- Closes a bioreactor's lid by hand, without tools, and stops at a fixed height whatever the torque.
- Heights are from the lid's top face. The nut presses on that face beside a 6.6 mm slot, which is open to the lid's edge, 9 mm outward from the nut's axis.
- Through the slot stands a 304 stud with an M6 x 1 thread up to 7 mm. Above that it narrows to a plain 4.5 mm point, whose flat end is at 12 mm. The nut must come to rest on this end within ±0.05 mm.
- A carrying handle passes about 21 mm from the axis.
- Each of the three nuts holds 270 N from seal and gas. Wet fingers apply up to 1 N m.
- 900 a year. They are steamed at 121 °C and splashed with broth.

To stop on the stud, the nut needs a floor instead of a through hole. The hole is 12 ±0.05 mm deep with a flat end, and further torque then loads only nut and stud, not the seal. The M6 thread ends at 10 mm. Beyond it the 5 mm core clears the stud's 4.5 mm point.

The foot is 14 mm across. Inside its 0.4 mm chamfer it bears 3.3 mm wide on each side of the slot and stays inside the lid's edge. Carried down at the head's 20 mm, it would overhang that edge by 1 mm.

The head begins 10 mm above the lid. From 17 to 29 mm two flats leave a wing 20 mm wide and 12 mm thick. Its flats are only 16 mm wide, so 1 N m takes at least 1 / 0.016 = 63 N from thumb and finger. Its 10 mm radius leaves about 11 mm to the handle.

Turned from 316L bar, then milled, it stands broth and steam. The nut is only tumbled and passivated, so its thread gets a little grease against galling.

The model, in CadQuery:

```python
"""Lid nut."""

import cadquery as cq

NUT_FLOOR = 12  # the nuts' flat floors stop on the studs' dog points, so the glass bears only what its O-ring presses
# The (radius, z) corners of the turned outline, with its chamfers.
NUT = [
    (0, 0),
    (7 - 0.4, 0),
    (7, 0.4),
    (7, 10),
    (10 - 0.6, 10),
    (10, 10 + 0.6),
    (10, 29 - 1.5),
    (10 - 1.5, 29),
    (0, 29),
]
NUT_GRIP, NUT_GRIP_Z, NUT_GRIP_R, NUT_THREAD = 12, 17, 2, (6, 1, 0, 10)

grip_cuts = (
    cq.Workplane("XZ")
    .pushPoints([(side * (NUT_GRIP / 2 + 10), NUT_GRIP_Z + 10) for side in (-1, 1)])
    .rect(20, 20)
    .extrude(20, both=True)
    .edges("|Y")
    .fillet(NUT_GRIP_R)
)

nut = (
    cq.Workplane("XZ")
    .polyline(NUT)
    .close()
    .revolve(360, (0, 0, 0), (0, 1, 0))
    .cut(cq.Workplane("XY").circle((NUT_THREAD[0] - NUT_THREAD[1]) / 2).extrude(NUT_FLOOR))
    .cut(cq.Workplane("XY").circle(NUT_THREAD[0] / 2).extrude(NUT_THREAD[3]))
    .cut(grip_cuts)
)

result = nut
```
